- Closes a bay under a drone's wing and carries its airspeed probe, pressure sensor and satellite receiver, so that all come out together.
- Datum: centre of the bay's opening (x outboard, y aft) and the chord plane; mm.
- Opening 68.4 × 52.4 with 5.2 corners. The outer skin there is curved, about 13 below the chord plane.
- M2 nuts at (-11, 19), (-11, -19) and (15, 0), behind a frame 3 thick whose lower face is 0.75 above the chord plane. Screws are 8 long.
- Receiver 25 × 25, 8 high. Sensor 18 × 20, 9 high, with two hoses.
- The probe is a 4 mm tube, 70 long, facing forward, on a spigot 8 × 11 with two hose ends behind it. It must stand at least 25 below the skin.
- Air at 120 km/h, about 0.3 N; rain and grass.
- 300 a year.

One piece has to be a flush wing panel, a tray and a hollow mast. Printing it in PA12 powder gives all three without a tool, and lets the outside follow the wing's curve. It is painted like the wing.

The panel has 0.4 mm of play all round in its opening. Three posts of 7 mm reach up to the frame; deep counterbores put the screw heads 4.25 mm below the chord plane, where 8 mm screws just fill the nuts' barrels.

The mast is an ellipse of 11 × 30 mm, long in the airflow for low drag. It holds the probe 42 mm below the chord plane, about 27 clear of the skin. Both hoses run up inside it, so they are fitted on the bench. The probe's socket is 8.2 mm across and 11 deep, in a round-tailed body 12 mm across.

CAD program (CadQuery, mm):

```python
"""Sensor cover. Flush in the lower skin. It carries the satellite receiver, the airspeed sensor and, on a hollow mast, the probe, so that the hoses are fitted on the bench.
The origin lies in the chord plane, 23 inboard and 7.5 aft of the centre of the bay's opening"""

import math
import cadquery as cq

PLAY = 0.2
GLUE = 0.1
M2_CLEAR = 2.4
SKIN = 0.5
EDGE, RAMP = 0.25, 0.06
LOWER = [(0, 0), (0.006, 0.009), (0.025, 0.018), (0.06, 0.025), (0.12, 0.031), (0.2, 0.035), (0.3, 0.036), (0.42, 0.0335), (0.55, 0.45 * RAMP)]
CENTRE = 130
CHORD = 371
TIP_START = 590
PANEL = [(CENTRE, CHORD), (153, 369.5), (176, 364.5), (222, 350.5), (291, 324.5), (429, 268.5), (TIP_START, 200.5)]  # x, chord
SWEEP, STATIONS = 23, 20
LUG = 1.5
SERVO_LUGS, COVER_SEAT = [(12, 11.5), (12, -26.5), (38, -7.5)], -LUG / 2 - 3.5
POCKET_AT, POCKET, POCKET_R = (23, -7.5), (68, 52), 5
SENSOR_BAY = (210, -243)
SENSOR_FLOOR = -10.9
MAST_AT = (-2, -17)
MAST = (11, 30)
MAST_WALL = 1.2
PITOT_Z = -42
SPIGOT = (8, 11)
PITOT_Y = MAST_AT[1] - MAST[1] / 2 - 2


def foil(x, nose):
    """The lower half of a section at x, from the chord plane to the outer face."""
    chord = nose - 2 * SKIN
    points = [cq.Vector(x, SKIN - nose + s * chord, -(h * chord + EDGE * min(1, 8 * s))) for s, h in LOWER]
    steps = [math.sqrt(s) for s, _ in LOWER]
    down, aft = cq.Vector(0, 0, -1), cq.Vector(0, 1, RAMP).normalized()
    ways = [down, *((b - a).normalized() + (c - b).normalized() for a, b, c in zip(points, points[1:], points[2:])), aft]
    points = [p + cq.Vector(0, w.z, -w.y).normalized() * SKIN for p, w in zip(points, ways)]
    curve = cq.Edge.makeSpline(points, tangents=[down * (-points[1].z / steps[1]), aft * (2 * steps[-1] * chord)], parameters=steps, scale=False)
    corners = [points[-1], points[-1] + aft * (-points[-1].y / aft.y), cq.Vector(x, 0, 0), points[0]]
    return cq.Wire.assembleEdges([curve, *(cq.Edge.makeLine(a, b) for a, b in zip(corners, corners[1:]))])


def leading_edge():
    """The left panel's leading edge in plan; its parameter runs evenly with x."""
    return cq.Edge.makeSpline(
        [cq.Vector(x, -chord, 0) for x, chord in PANEL],
        tangents=[cq.Vector(1, 0, 0), cq.Vector(1, math.tan(math.radians(SWEEP)), 0)],
        parameters=[x for x, _ in PANEL],
        scale=False,
    )


def panel_body():
    edge = leading_edge()
    stations = [edge.positionAt(CENTRE + (TIP_START - CENTRE) * k / STATIONS, mode="parameter") for k in range(STATIONS + 1)]
    return cq.Solid.makeLoft([foil(p.x, -p.y) for p in stations])


(x, y), (wide, long) = MAST_AT, MAST
nose = cq.Plane(origin=(x, PITOT_Y, PITOT_Z), xDir=(1, 0, 0), normal=(0, 1, 0))
floor = cq.Workplane("XY", origin=(0, 0, SENSOR_FLOOR))
seat = cq.Workplane("XY", origin=(0, 0, COVER_SEAT))

cover = (
    floor.center(*POCKET_AT)
    .rect(POCKET[0] - 2 * PLAY, POCKET[1] - 2 * PLAY)
    .extrude(-5)
    .edges("|Z")
    .fillet(POCKET_R - PLAY)
    .intersect(cq.Workplane(obj=panel_body().translate(cq.Vector(-SENSOR_BAY[0], -SENSOR_BAY[1], 0))))
)
lugs = floor.pushPoints(SERVO_LUGS).circle(3.5).extrude(LUG / 2 - SENSOR_FLOOR)
mast = floor.center(x, y).ellipse(wide / 2, long / 2).extrude(PITOT_Z - SENSOR_FLOOR)

# the probe's socket, with a round tail
pod = (
    cq.Workplane("XY", origin=(x, PITOT_Y, PITOT_Z))
    .moveTo(0, 0)
    .lineTo(wide / 2 + 0.5, 0)
    .lineTo(wide / 2 + 0.5, long + 4 - wide / 2)
    .tangentArcPoint((0.5, long + 4), relative=False)
    .lineTo(0, long + 4)
    .close()
    .revolve(360, (0, 0), (0, 1))
)

hollow = (
    floor.center(x, y + 2)
    .ellipse(wide / 2 - MAST_WALL - 0.4, long / 2 - MAST_WALL - 2)
    .extrude(PITOT_Z - SENSOR_FLOOR)
)

result = (
    cover.union(lugs)
    .union(mast)
    .union(pod)
    .cut(hollow)
    .cut(cq.Workplane(nose).circle(SPIGOT[0] / 2 + GLUE).extrude(SPIGOT[1]))
    .cut(cq.Workplane(nose).circle(SPIGOT[0] / 2 - 0.5).extrude(long - 4))
    .cut(seat.pushPoints(SERVO_LUGS).circle(2.4).extrude(-12))
    .cut(seat.pushPoints(SERVO_LUGS).circle(M2_CLEAR / 2 + GLUE).extrude(6))
)
```
